Design the side rail that carries the axles under a toy car's deck. Two go in each car, so 40,000 a year.

Take the middle of the rail's top edge as datum, on the deck's underside.
- The deck is 2.5 mm thick, with two slots of 10 x 2.5 mm at x = ±29.5.
- A 2.3 x 7 mm tapping screw comes down from the deck's top at the middle of each slot, and is all that may hold the rail.
- Two 2 mm steel axles turn directly in the rail at x = ±24, 5 mm below the datum.
- The floor is 20 mm below the datum.
- The wheel hub ends 1.75 mm outside the rail's mid-plane and needs about half a millimetre of play.

The car is pushed slowly by hand on hard floors. A child leaning on the deck's edge can put 50 N on one rail, midway between the axles.

The slot width and the hub's play both lead to a 2.5 mm sheet: half of it is 1.25 mm, which leaves 0.5 mm to the hub. Laser-cut plywood gives the outline, tabs and bearings in one pass.

Each tab is split by a 1.8 mm slit, because a 2.3 mm screw would nearly fill the sheet's thickness and burst a drilled hole. The screw bites on the slit's two walls. The slit runs 5 mm below the deck, past the 4.5 mm that the screw reaches. The tabs are 2.3 mm high, 0.2 mm short of the deck's top, so the screw can pull them tight.

Axle holes are 2.4 mm, loose enough to roll freely.

The rail is 12 mm high and clears the floor by 8 mm. An arch takes 3 mm from its middle. Under 50 N there, 50 x 48 / 4 = 600 N mm on the remaining 9 mm gives 18 MPa.

The part in FreeCAD (millimetres):

```python
"""Rail. y = 0 is the edge that bears on the deck."""

import FreeCAD as App
import Part
from FreeCAD import Vector

PLY = 2.5  # slots are as wide as the sheet, so this is set to what each batch measures
SCREW_L = 7
PILOT = 1.8  # slits in which the screws cut their thread
SLIT_DEPTH = SCREW_L + 0.5
TAB_H = PLY - 0.2  # short of the deck's far face, so that the screw draws the joint tight
TAB_GRIP = 0.05  # a split tab is snug in its slot, and its screw holds it
TAB_LEAD = 0.4  # on the tabs' corners
WHEEL_D, WHEELBASE = 30, 48
AXLE_Z = WHEEL_D / 2
AXLE_HOLE = 2.4
DECK_TOP = 22.5
DECK_UNDER = DECK_TOP - PLY
RAIL_L = 82
RAIL_H = 12
RAIL_CORNER = 7
RAIL_ARCH_HALF, RAIL_ARCH_H, RAIL_ARCH_RAMP = 9.5, 3, 5.5
RAIL_TAB_X, RAIL_TAB = 29.5, 10


def about_y(half):
    """A whole outline from its +x half."""
    return half + [(-x, y) for x, y in reversed(half)]


def tab_outline(length, way):
    """A tab with lead-in corners, up (1) or down (-1) from y = 0."""
    half = (length + TAB_GRIP) / 2
    return about_y([(half, 0), (half, way * (TAB_H - TAB_LEAD)), (half - TAB_LEAD, way * TAB_H)])[::way]


def plate(outline, x=0):
    """A sheet part from its outline, moved by x, with z = 0 at mid-thickness."""
    points = [Vector(x + px, py, -PLY / 2) for px, py in outline]
    return Part.Face(Part.makePolygon(points + points[:1])).extrude(Vector(0, 0, PLY))


outline = about_y([
    (RAIL_ARCH_HALF, RAIL_ARCH_H - RAIL_H), (RAIL_ARCH_HALF + RAIL_ARCH_RAMP, -RAIL_H),
    (RAIL_L / 2 - RAIL_CORNER, -RAIL_H), (RAIL_L / 2, RAIL_CORNER - RAIL_H), (RAIL_L / 2, 0)])

tabs, cuts = [], []
for side in (-1, 1):
    x = side * RAIL_TAB_X
    tabs.append(plate(tab_outline(RAIL_TAB, 1), x))
    cuts.append(Part.makeBox(PILOT, SLIT_DEPTH, PLY, Vector(x - PILOT / 2, PLY - SLIT_DEPTH, -PLY / 2)))
    cuts.append(Part.makeCylinder(
        AXLE_HOLE / 2, PLY, Vector(side * WHEELBASE / 2, AXLE_Z - DECK_UNDER, -PLY / 2)))

rail = plate(outline).multiFuse(tabs).removeSplitter()
rail = rail.cut(cuts).removeSplitter()

result = rail
Part.show(result)
```
